Sand must stay in a robot's dirt container until a dock sucks it out through a port. The port's flap needs a seal.

- Port: 120 × 54 mm, corner radius 4 mm, in a flat metal plate.
- Flap: a flat plate that overlaps the port by 8 mm at the sides and 7 mm below. Shut, it is parallel to the port plate, 4.4 mm away.
- The flap turns about an axis 35 mm above the port's middle.
- The seal may take at most 1 N·m of closing torque.
- It must not narrow the port.
- Dry dust and grit, several openings a day, 50 a year.

Low closing force decides the material: soft polyurethane foam, which needs about 10 kPa at a quarter's squeeze. A 6 mm sheet pressed to 4.4 mm is squeezed by 27%, and that still takes up small errors in how parallel the flap lies.

The seal is a closed ring, 5 mm wide, whose inner edge matches the port, so nothing stands in the air's way. Outside it measures 130 × 64 mm and stays at least 2 mm inside the flap's edges.

The ring's area is about 1,780 mm². At 10 kPa it pushes with 18 N, 35 mm from the axis on average, or 0.63 N·m.

It is cut by laser in one piece, so there are no joints in the corners to leak, and it is stuck to the flap with adhesive film. Grit will wear it, and it can be peeled off and replaced.

The model, in build123d:

```python
"""Flap seal."""

from build123d import *

FOAM_T = 6
PORT_W = 120
PORT_H = 54
SEAL_W = 5


def grid(w, h, centre=(0, 0)):
    return [(centre[0] + a * w / 2, centre[1] + b * h / 2) for a in (-1, 1) for b in (-1, 1)]


def outline(corners, bulge=None, grow=0):
    """A closed outline through corners (u, v, fillet); bulge gives the radius of the sides that are arcs."""
    with BuildSketch() as sketch:
        with BuildLine():
            for k, (a, b) in enumerate(zip(corners, [*corners[1:], corners[0]])):
                RadiusArc(a[:2], b[:2], bulge[k]) if k in (bulge or {}) else Line(a[:2], b[:2])
        make_face()
        for u, v, radius in corners:
            if radius:
                fillet(sketch.vertices().sort_by_distance((u, v, 0))[0], radius)
        if grow:
            offset(amount=grow, kind=Kind.INTERSECTION)
    face = sketch.sketch.face()
    return face if face.normal_at().Z > 0 else -face


def rounded(w, h, radius, centre=(0, 0)):
    (u0, v0), _, _, (u1, v1) = grid(w, h, centre)
    return outline([(u0, v0, radius), (u1, v0, radius), (u1, v1, radius), (u0, v1, radius)])


with BuildPart() as part:
    extrude(rounded(PORT_W + 2 * SEAL_W, PORT_H + 2 * SEAL_W, 4 + SEAL_W), FOAM_T)
    extrude(rounded(PORT_W, PORT_H, 4), FOAM_T, mode=Mode.SUBTRACT)

result = part.part
```
